Needed: the removable upper half of a cable holder, two per robot arm, 600 a year.
- The lower half is fixed to the arm. Its flat top is 35 mm wide and 40 mm long, and has two M4 threads 25 mm apart, at mid length, on either side of the groove.
- A sleeve of lines, 15.4 mm across, lies half in that groove, with its centre in the flat top.
- The lines swing at both ends as the arm moves. One is a glass fibre that must not bend tighter than 50 mm.
- The M4 x 20 screws should enter their threads by about 7 mm.
- People work beside the arm. A technician takes the cap off with a hex key to free the lines.

The cap is a plain PA12 block, printed from powder, with the lower half's outline and 4 mm corner radii. Being symmetrical, it can go on either way round.

Its height of 13 mm suits the screws: 20 mm less 13 leaves 7 mm in the threads. It also leaves 5.3 mm of plastic over the middle of the groove.

The groove has a radius of 7.7 mm at mid length and flares toward both ends on a 60 mm curve, gentler than the fibre's 50 mm limit, so a line that leaves within 19° of the groove's direction isn't bent over an edge. The curve ends there, and a line that swings further would bend over the mouth's rim. The loops on both sides must therefore be long enough to keep within 19° through the arm's whole travel, which is still to be tried on the arm. At the very rim of the mouths, where the outer edge is rounded, the roof is down to 0.9 mm, which is enough because the clamping force acts at mid length. The 4.5 mm screw holes keep 2.5 mm of wall to the groove.

People work beside the arm, and square edges round the outer face could scrape a hand, so these edges have a radius of 1 mm. Ordinary cap heads would stand 4 mm proud of that face. The M4 x 20 screws therefore have button heads, which are rounded and 2.2 mm high.

The model, in FreeCAD:

```python
"""Holder cap. Its flat face, which meets the lower half, lies at x = 0, and up is +x. The groove runs along z, with its middle at the origin."""

import math
import FreeCAD as App
import Part
from FreeCAD import Vector

LINES_R = 7.7
BELL_R = 60
HOLDER, HOLDER_SCREW_Y = (13, 35, 40), 12.5  # a half's height, width and length
CLEARANCE = {2: 2.4, 2.5: 2.9, 3: 3.4, 4: 4.5, 5: 5.5, 6: 6.6, 8: 9, 10: 11, 12: 13.5}


def flared_bore(throat, length, flare):
    """A bell mouth at each end, which sets the tightest bend of what leaves it."""
    mouth, half = throat + flare - math.sqrt(flare**2 - length**2 / 4), length / 2
    # drawn on the -x side, so that the seam stays out of the cap
    bell = Part.Arc(Vector(-mouth, 0, -half), Vector(-throat, 0, 0), Vector(-mouth, 0, half)).toShape()
    rest = Part.makePolygon([
        Vector(-mouth, 0, half),
        Vector(-mouth, 0, half + 1),
        Vector(0, 0, half + 1),
        Vector(0, 0, -half - 1),
        Vector(-mouth, 0, -half - 1),
        Vector(-mouth, 0, -half),
    ])
    profile = Part.Face(Part.Wire([bell] + rest.Edges))
    return profile.revolve(Vector(0, 0, 0), Vector(0, 0, 1), 360)


height, width, length = HOLDER
cap = Part.makeBox(height, width, length, Vector(0, -width / 2, -length / 2))
corners = [e for e in cap.Edges if abs(e.CenterOfMass.x - height / 2) < 0.01]
cap = cap.makeFillet(4, corners)
rim = [e for e in cap.Edges if abs(e.CenterOfMass.x - height) < 0.01]
cap = cap.makeFillet(1, rim)  # people work beside the arm; the screws have button heads for the same reason
cap = cap.cut(flared_bore(LINES_R, length, BELL_R))
for side in (-1, 1):
    hole = Part.makeCylinder(CLEARANCE[4] / 2, height + 2, Vector(-1, side * HOLDER_SCREW_Y, 0), Vector(1, 0, 0))
    cap = cap.cut(hole)

result = cap
Part.show(result)
```
